Design the upright front panel of a robot's shell, which closes the nose under a sloping top panel of 2 mm aluminium 5052 and lets the front lights shine through. Heights are from the floor, x from the robot's middle, y rearward from midway between the axles. The top panel's lower edge runs across at y = -600, z = 343 between x = ±141, then back to x = ±186, y = -573; the deck's corner follows at x = ±209, y = -540, z = 351. Behind the panel stands a light board, 200 mm long, from z = 282 to 306, with its face at y = -584. Two diffusers, each 126 × 18 mm, go on the panel's back at z = 290, one on each side of the middle. A bumper further forward takes the knocks. Drips must not reach the board from above. Yearly need: 300.

The panel follows a faceted edge, so I fold it from one strip of 2 mm aluminium 5052: a front face, and three facets on each side that run back under the deck. Six bends replace six welded corners. The strip stands 0.5 mm behind the top panel's front edge and ends about 2.5 mm below its outer surface, so the top panel covers the joint and the two can be welded there.

Its lower edge is at z = 280, just below the light board, which hides the board from the front. On each side the first facet is upright, and the two behind it lean inward towards the bottom.

Each side has five slots centred at z = 290, one 76 mm long and four shorter ones. The tallest are 8 mm, which leaves the diffuser 5 mm of gluing land above and below. The laser cuts the slots with the outline.

The model, in FreeCAD:

```python
"""Nose band. The upright band under the brow, with the light slots, and the cheeks that lean in under the deck."""

import math
from itertools import combinations
import FreeCAD as App
import Part
from FreeCAD import Vector

DECK_Z = 360
SHEET = 2
X, Y, Z = Vector(1, 0, 0), Vector(0, 1, 0), Vector(0, 0, 1)
SIDES = (1, -1)  # left, right
DECK_X, SLOPE = 177, 15  # half width of the flat, and the fall beyond it
DECK_FRONT = -559
DECK_FRONT_X = 130
DECK_CORNER_Y = -531
EDGE_FRONT = [(209, -540), (219, -469), (227, -400), (237, -312), (243, -240), (250, -220)]  # the deck's edge in plan
NOSE_Y, NOSE_X, NOSE_CORNER, BROW_ANGLE = -600, 141, (186, -573), 22
BAND_Z = 280  # lower edge of the band
LIGHT_Z, LIGHT_H = 290, 8
LIGHT_SLOTS = [(3, 79, LIGHT_H), (82, 96, LIGHT_H), (99, 105, 6), (108, 113, 5), (116, 120, 4)]  # from x, to x, height


def both_sides(half):
    """The corners of one side, and their mirror images across x = 0 on the way back."""
    return [*half, *[(-c[0], *c[1:]) for c in reversed(half) if c[0]]]


def mirrored(facets):
    return [[(-x, y, z) for x, y, z in reversed(facet)] for facet in facets]


def normal(facet):
    corners = [Vector(c) for c in facet]
    return sum((a.cross(b) for a, b in zip(corners, corners[1:] + corners[:1])), Vector()).normalize()


def onto(facet, point, way):
    """The point, moved along way into the plane of the facet."""
    n = normal(facet)
    return tuple(Vector(point) + way * ((Vector(facet[0]) - Vector(point)).dot(n) / way.dot(n)))


def folds(facets, t=SHEET):
    """The flats and bends of a folded sheet, each as a solid.
    A facet lists the corners of its outer face, anticlockwise; where two share an edge, the sheet is bent to an inside radius of t."""
    sharp = [[Vector(c) for c in facet] for facet in facets]
    flats, normals, solids = [list(f) for f in sharp], [normal(f) for f in facets], []
    for i, j in combinations(range(len(sharp)), 2):
        shared = [(k, m) for k in range(len(sharp[i])) for m in range(len(sharp[j]))
                  if sharp[i][k - 1] == sharp[j][m] and sharp[i][k] == sharp[j][m - 1]]
        for k, m in shared:
            start = sharp[i][k - 1]
            along = (sharp[i][k] - start).normalize()
            outward = 1 if normals[i].cross(normals[j]).dot(along) > 0 else -1
            face_r = 2 * t if outward > 0 else t
            angle = normals[i].getAngle(normals[j])
            setback = face_r * math.tan(angle / 2)
            spans = []
            for f, e, inward in ((i, k, normals[i].cross(along)), (j, m, along.cross(normals[j]))):
                for corner, neighbour in ((e - 1, e - 2), (e, (e + 1) % len(sharp[f]))):
                    side = sharp[f][neighbour] - sharp[f][corner]
                    flats[f][corner] = sharp[f][corner] + side * (setback / side.dot(inward))
                spans.append(sorted((flats[f][c] - start).dot(along) for c in (e - 1, e)))
            first, last = max(s[0] for s in spans), min(s[1] for s in spans)
            radial = normals[i] * outward
            centre = start + along * first + normals[i].cross(along) * setback - radial * face_r
            length = last - first
            section = Part.makePolygon([centre + radial * r + along * d for r, d in
                                        ((t, 0), (2 * t, 0), (2 * t, length), (t, length), (t, 0))])
            solids.append(Part.Face(section).revolve(centre, along * outward, math.degrees(angle)))
    return solids + [Part.Face(Part.makePolygon(flat + flat[:1])).extrude(n * -t) for flat, n in zip(flats, normals)]


def on_slope(x, y, below=0):
    """A point on the deck's left slope, or so far below it."""
    return (x, y, DECK_Z - (x - DECK_X) * math.tan(math.radians(SLOPE)) - below)


def brow_facets():
    """The brow's middle facet and its left corner facet, from the deck's edge down to the nose."""
    low = DECK_Z - (DECK_FRONT - NOSE_Y) * math.tan(math.radians(BROW_ANGLE))
    hip = [(DECK_FRONT_X, DECK_FRONT, DECK_Z), (NOSE_X, NOSE_Y, low)]
    plane = [*hip, (DECK_X, DECK_CORNER_Y, DECK_Z)]
    return both_sides(hip[::-1]), [*hip, onto(plane, (*NOSE_CORNER, 0), Z), onto(plane, (*EDGE_FRONT[0], 0), Z), plane[2]]


roof = [(x, y, z - 2.5) for x, y, z in brow_facets()[1]]
top, foot = onto(roof, (NOSE_X, NOSE_Y + 0.5, 0), Z), (NOSE_X, NOSE_Y + 0.5, BAND_Z)
corner_top = onto(roof, (NOSE_CORNER[0], NOSE_CORNER[1] + 0.5, 0), Z)
corner_foot = onto([top, foot, corner_top], (167, 0, BAND_Z), Y)
cheek_top = on_slope(207, -540, 3.6)
cheek_foot = onto([corner_top, corner_foot, cheek_top], (0, -576, BAND_Z), X)
cheek = [cheek_top, cheek_foot, (180, -510, BAND_Z)]
left = [[top, foot, corner_foot, corner_top], [corner_top, corner_foot, cheek_foot, cheek_top],
        [*cheek, onto(cheek, on_slope(216, -462, 2.5), X)]]
solids = folds([both_sides([foot, top]), *left, *mirrored(left)])
band = solids[0].multiFuse(solids[1:]).removeSplitter()

slots = []
for start, end, height in LIGHT_SLOTS:
    for s in SIDES:
        corner = Vector(s * (start + end) / 2 - (end - start) / 2, NOSE_Y, LIGHT_Z - height / 2)
        slot = Part.makeBox(end - start, 2 * SHEET, height, corner)
        slots.append(slot.makeFillet(1.5, [e for e in slot.Edges if e.BoundBox.YLength > SHEET]))
band = band.cut(slots)

result = band
Part.show(result)
```
